Sixteen cylindrical cartridges in a mist collector merge fine oil droplets into drops that drain. This is the inner, finer layer of their filter bed. It sits on a perforated steel cage 188 mm in outside diameter. Around it go a coarser layer, which needs at least 15 mm, and an outer cage of 268 bore. From the lower end, the bed is 1,059 long, and 8 mm at each end is sunk in casting resin. Air flows outward at up to 440 m³/h a cartridge and should enter the layer at no more than 0.2 m/s. It is always wet with cutting oil. At 60 collectors a year, 960 are needed.

The layer must catch fine droplets, stay open when soaked and seal at its ends. I choose needled glass-fibre felt, cut from blanket and wrapped once round the cage.

It is 20 mm thick, so it runs from 188 to 228 in diameter and leaves 20 of the 40 mm gap for the coarser layer.

The inner face sets the air speed, since it is the smallest. With 1,043 mm free between the resin, its area is π x 0.188 x 1.043 = 0.616 m². At 440 m³/h, or 0.122 m³/s, that gives 0.20 m/s, right at the limit.

The full length of 1,059 puts both ends into the resin, which shuts the path round the felt.

The model, in FreeCAD:

```python
"""Fine filter felt."""

import FreeCAD as App
import Part
from FreeCAD import Vector

CARTRIDGE_D = 290
CARTRIDGE_H = 1070
CAP_T = 2
TROUGH_T = 1
SLEEVE_T = 6
CAGE_T = 1
FELT_T = 20
POTTING_T = 4
POTTING_RIM = 2
SLEEVE_R = CARTRIDGE_D / 2 - CAP_T - POTTING_RIM
BED_R = SLEEVE_R - SLEEVE_T - CAGE_T
BED_H = CARTRIDGE_H - TROUGH_T - CAP_T - 2 * POTTING_T
outside = 2 * (BED_R - FELT_T)
bore = 2 * (BED_R - 2 * FELT_T)
h = BED_H

part = Part.makeCylinder(outside / 2, h).cut(Part.makeCylinder(bore / 2, h))

result = part
Part.show(result)
```
